Three heater transformers stand in a row in the base of a furnace. This part carries them on the frame's floor rails. Distances run backward from the frame's front face.

- Three rails, 76 mm wide, cross under it, centred at 38, 528 and 1012 mm. Their tops are level.
- The transformers are centred at 224, 528 and 832 mm. Each weighs 170 kg and is 480 mm long across the row.
- Each has two feet, 15 mm thick, with 11 mm holes at 400 mm across the row and 240 mm along it.
- The transformers slide in from the front. Their bolts can be reached only from above.
- There is 280 mm of room to each side of the row's centreline.
- Dry, indoors; the transformers reach about 80 °C.
- 12 a year.

Three transformers have to stand on three rails and be bolted down with no access from below. A flat plate does this: S235, 500 × 974 × 10, cut by laser and tapped.

It runs from the centreline of the front rail to that of the rear one, so each end has 38 mm of bearing and the middle rail supports it between. The clear span is at most 414 mm. Even a whole transformer at mid-span would give 1,670 × 414 / 4 / (500 × 10² / 6) = 21 MPa, so strength would allow a thinner plate.

The threads use the thickness. The twelve M10 holes are tapped straight into the plate, and 10 mm gives one diameter of engagement, so no nuts have to be held underneath. All twelve fall between the rails; the closest clears its rail by 17 mm.

The plate is painted after it is welded to the rails, with the threads masked.

The part in CadQuery (millimetres):

```python
"""Transformer tray."""

import cadquery as cq

TUBE = 76
Y_FRONT = TUBE / 2
TRAY_T = 10
BAND_Y0 = 148
BAND_PITCH = 152
BAND_Y = [BAND_Y0 + BAND_PITCH * k for k in range(6)]
GAP_Y = [y + BAND_PITCH / 2 for y in BAND_Y[:-1]]
ZONE_Y = GAP_Y[::2]
TRANSFORMER, TRANSFORMER_FEET = (480, 280, 420), (400, 240)


def corners(a, b):
    return [(u * a / 2, v * b / 2) for u in (-1, 1) for v in (-1, 1)]


TRANSFORMER_BOLTS = [(u, y + v) for y in ZONE_Y for u, v in corners(*TRANSFORMER_FEET)]
FLOOR_RAIL_Y = (ZONE_Y[1], ZONE_Y[2] + 180)

tray = (
    cq.Workplane("XY", origin=(0, Y_FRONT, -TRAY_T))
    .box(TRANSFORMER[0] + 20, FLOOR_RAIL_Y[1] - Y_FRONT, TRAY_T, centered=(True, False, False))
    .faces(">Z")
    .workplane(origin=(0, 0, 0))
    .pushPoints(TRANSFORMER_BOLTS)
    .hole(10)
)

result = tray
```
